We build a model yacht's mainsail from four panels joined with double-sided tape. Yours is the third from the foot. In the sail's plane, x runs aft from the straight luff and z up it from the tack.

The seam below runs from (0, 568) to (340, 642), the one above from (0, 866) to (258, 914). The leech comes up from (424, 362) and goes on to (168, 1180). The neighbouring panels reach 5 past each seam. The sail should fly with about 28 of belly in its 460 foot chord.

Cord loops, 0.8 thick, tie the luff to the mast at z 640 and 800. Full wind puts about 2 N on this panel. It must roll up wet without harm; 40 a year.

Sailcloth 0.2 thick is ample for 2 N, and a laser cuts it to outline and seals the edges in one pass.

The panel runs 5 past both seams. With 5 from each neighbour that gives a 10 mm lap for the tape. The leech bends at each seam, so the lap's ends follow the next panel's direction and leave no step at the edge.

Flat panels with straight seams would make a flat sail. I round the upper edge outward by 0.4% of the seam's length, about 1 mm. Taped to an even lap against the next panel, that curve pulls belly into the cloth. The panel is drawn on the arc in which the sail flies, 28 deep on 460.

Two 3 mm holes for the cord loops lie 6 behind the luff, which leaves 4.5 of cloth ahead of them.

CAD program (FreeCAD, mm):

```python
"""Main upper panel."""

import math
import FreeCAD as App
import Part
from FreeCAD import Vector

CLOTH, SEAM, LACE_HOLE = 0.2, 10, 3
BROADSEAM = 0.004  # of its length, a panel's upper edge is rounded; taped to an even lap, this gives the sail its belly
MAIN_DEPTH = 28
FOOT_ROUND = 12
MAIN_LUFF = (0, 264, 568, 866, 1156)  # tack, seams, head
MAIN_LEECH = ((460, 135), (424, 362), (340, 642), (258, 914), (168, 1180))
LACING_X, LACING_Z = 6, (12, 160, 320, 480, 640, 800, 966, 1146)
MAIN_CLEW = (452, 139)


def camber(chord, depth):
    """Half chord and radius of the arc that a sail flies in, from its luff to its clew; it bellies toward +y."""
    return chord / 2, (chord**2 / 4 + depth**2) / (2 * depth)


MAIN = camber(MAIN_LEECH[0][0], MAIN_DEPTH)


def on_sail(sail, x, z, lift=0.0):
    """The point of the sail at x, z, lifted to leeward."""
    half, radius = sail
    normal = Vector(x - half, math.sqrt(radius**2 - (x - half) ** 2), 0) / radius
    return Vector(half, -math.sqrt(radius**2 - half**2), z) + normal * (radius + lift)


def cloth(sail, outline, holes=(), lift=0.0, thick=CLOTH, foot=0.0, head=0.0):
    """A sheet of this outline in the sail's curve, from lift to lift + thick; foot rounds its first edge, head the last before the luff."""
    half, radius = sail
    low, high = min(z for _, z in outline) - foot, max(z for _, z in outline) + head

    inner, outer = [[on_sail(sail, x, low - 1, t) for x in (-2, half, 2 * half + 2)] for t in (lift, lift + thick)]
    section = Part.Wire([
        Part.Arc(*inner).toShape(),
        Part.LineSegment(inner[2], outer[2]).toShape(),
        Part.Arc(*reversed(outer)).toShape(),
        Part.LineSegment(outer[0], inner[0]).toShape(),
    ])
    sheet = Part.Face(section).extrude(Vector(0, 0, high - low + 2))

    points = [Vector(x, -half, z) for x, z in outline]
    rounds = [foot, *[0] * (len(outline) - 3), head, 0]
    edges = []
    for start, end, bulge in zip(points, [*points[1:], points[0]], rounds):
        if bulge:
            along = (end - start).normalize()
            middle = (start + end) / 2 + Vector(along.z, 0, -along.x) * bulge
            edges.append(Part.Arc(start, middle, end).toShape())
        else:
            edges.append(Part.LineSegment(start, end).toShape())
    sheet = sheet.common(Part.Face(Part.Wire(edges)).extrude(Vector(0, 2 * half, 0)))

    for x, z in holes:
        sheet = sheet.cut(Part.makeCylinder(LACE_HOLE / 2, 2 * half, Vector(x, -half, z), Vector(0, 1, 0)))
    return sheet


def panel_outline(luff, leech, k):
    """Panel k from the foot; it reaches half a lap past each seam."""
    low, high = (k > 0) * SEAM / 2, (k < len(luff) - 2) * SEAM / 2
    a, b = Vector(*leech[k], 0), Vector(*leech[k + 1], 0)
    below = a + (Vector(*leech[k - 1], 0) - a).normalize() * low if low else None
    above = b + (Vector(*leech[k + 2], 0) - b).normalize() * high if high else None
    return [(0, luff[k] - low), *[(p.x, p.y) for p in (below, a, b, above) if p is not None], (0, luff[k + 1] + high)]


MAIN_HOLES = [(LACING_X, z) for z in LACING_Z] + [MAIN_CLEW]


def panel(sail, luff, leech, holes, k):
    seam = leech[k + 1][0] * (k < len(luff) - 2)
    return cloth(sail, panel_outline(luff, leech, k), holes, lift=k % 2 * CLOTH, foot=FOOT_ROUND * (k == 0), head=BROADSEAM * seam)


k = 2

result = panel(MAIN, MAIN_LUFF, MAIN_LEECH, MAIN_HOLES, k)
Part.show(result)
```
